The cable to a 12 kV fuse needs a terminal beside the post that carries the fuse's contact. Datum: the post's axis at the terminal's underside; x points outward.

- Two M4 screws at x = ±4.5 mm clamp it onto the contact's floor, which is 18 mm long in x and flat over a width of 23.9 mm, with a leg bending up on each side.
- It offers an M8 bolt for a lug with an 8.4 mm hole. The bolt's head is below, and a spanner must reach it past a disc of 21 mm radius round the post's axis.
- Nothing may reach beyond x = 80 mm.
- The cable can pull on the bolt with 50 N in any direction.
- Current 0.5 A; the joints must stay good for years in indoor air.
- Yearly need: 40,000.

A flat strip does this, with no bends. It is blanked from half-hard brass C260, 2.5 mm thick, and silver plated for lasting joints.

The width is 23 mm, which lies on the flat of the contact's floor with 0.45 mm to spare each side. The M8 bolt sits at x = 51 mm, 30 mm outside the disc's edge, so a spanner fits on its head. The strip ends at 64 mm.

Bending sets the thickness. A 50 N pull acts 46.5 mm from the nearer screw, where the hole leaves 18.5 mm of width: 2,325 N mm / 19.3 mm³ = 121 MPa, well within half-hard brass.

Behind the inner screw the strip runs on to x = -10.5 mm, leaving 3.75 mm of metal beyond the hole, one and a half thicknesses, so the punch does not tear it. The holes are 4.5 and 9 mm, and the corners have 1.5 mm radii.

The model, in CadQuery:

```python
"""Terminal strip."""

import cadquery as cq

M4_HOLE = 4.5
M8_HOLE = 9
SCREW_PITCH = 9  # two screws keep the contact from turning
STRIP_REACH, STRIP_HEEL, STRIP_W, STRIP_T, STRIP_R, STUD_X = 64, 10.5, 23, 2.5, 1.5, 51


def with_screw_holes(blank):
    screw_holes = (
        cq.Workplane("XY")
        .rarray(SCREW_PITCH, 1, 2, 1)
        .circle(M4_HOLE / 2)
        .extrude(STRIP_T)
    )
    return blank.cut(screw_holes)


strip = (
    cq.Workplane("XY")
    .center((STRIP_REACH - STRIP_HEEL) / 2, 0)
    .rect(STRIP_REACH + STRIP_HEEL, STRIP_W)
    .extrude(STRIP_T)
    .edges("|Z")
    .fillet(STRIP_R)
)
stud_hole = (
    cq.Workplane("XY")
    .center(STUD_X, 0)
    .circle(M8_HOLE / 2)  # stud M8, for a cable lug with a hole of 8.4
    .extrude(STRIP_T)
)
strip = strip.cut(stud_hole)

result = with_screw_holes(strip)
```
